The front of a remote-controlled mower needs an arch that guards the air inlet, carries the lid's hinges and ends the two side guard tubes.

Datum: the top front edge of the body's front beam, at the centre line.

- Bolted feet stand on the beam, with bolts 228 and 282 mm to each side and 55 mm behind. They are welded to the arch's rear.
- Side guard tubes, 34 mm in diameter, arrive 150 mm to each side, 13 mm ahead and 184 mm up.
- Hinge pins are 91 mm to each side, 6 mm behind and 211 mm up, each between two lugs, whose hollowed ends are welded to the arch's upper rear.
- Air must pass through the opening.
- Load: a person leaning on the top, 1 kN.
- Branches, rain and hosing.
- 300 a year.

A single bent tube gives the arch without joints at the corners, where branches strike. I use 34 × 2 mm S235, the diameter of the side tubes that meet it.

The top's centre line is 13 mm ahead and 184 mm up, where those tubes arrive. Its two corners are set 185 mm out and bent to a 60 mm radius. That leaves about 296 mm straight, enough for all four hinge lugs, and the side tubes land where the bends begin. The legs spread to 274 mm at the feet, which widens the air opening and brings them between the foot bolts. The whole arch leans forward by 10°, so its top meets the side tubes while its legs come down over the beam.

With 1 kN at the middle of a 370 mm span, the moment is 92.5 N m. Over 1,520 mm³ that is 61 MPa. Powder coating follows welding.

The model, in CadQuery:

```python
"""Front hoop. x to the mower's right, y forward, z up; the brief's datum lies at (0, 535, 192)."""

import math
import cadquery as cq

TUBE_D = 34
TUBE_WALL = 2
TUBE_BEND = 60
HOOP_TOP, HOOP_LEAN, HOOP_KNEE, HOOP_FOOT = (0, 548, 376), 10, 185, (274, -176)

lean = math.radians(HOOP_LEAN)
HOOP = cq.Plane(origin=HOOP_TOP, xDir=(-1, 0, 0), normal=(0, math.cos(lean), -math.sin(lean)))  # z to the front, v up
diameter = TUBE_D
wall = TUBE_WALL
radius = TUBE_BEND

# each bend starts and ends this far from its knee
foot_x, foot_y = HOOP_FOOT
turn = math.atan2(-foot_y, foot_x - HOOP_KNEE)
setback = radius * math.tan(turn / 2)
bend_x = HOOP_KNEE + setback * math.cos(turn)
bend_y = -setback * math.sin(turn)

line = (
    cq.Workplane(HOOP)
    .moveTo(-foot_x, foot_y)
    .lineTo(-bend_x, bend_y)
    .tangentArcPoint((-HOOP_KNEE + setback, 0), relative=False)
    .lineTo(HOOP_KNEE - setback, 0)
    .tangentArcPoint((bend_x, bend_y), relative=False)
    .lineTo(foot_x, foot_y)
    .wire()
)

start = HOOP.toWorldCoords((-foot_x, foot_y, 0))
knee = HOOP.toWorldCoords((-HOOP_KNEE, 0, 0))
tube = (
    cq.Workplane(cq.Plane(origin=start, normal=knee - start))
    .circle(diameter / 2)
    .circle(diameter / 2 - wall)
    .sweep(line)
)

result = tube
```
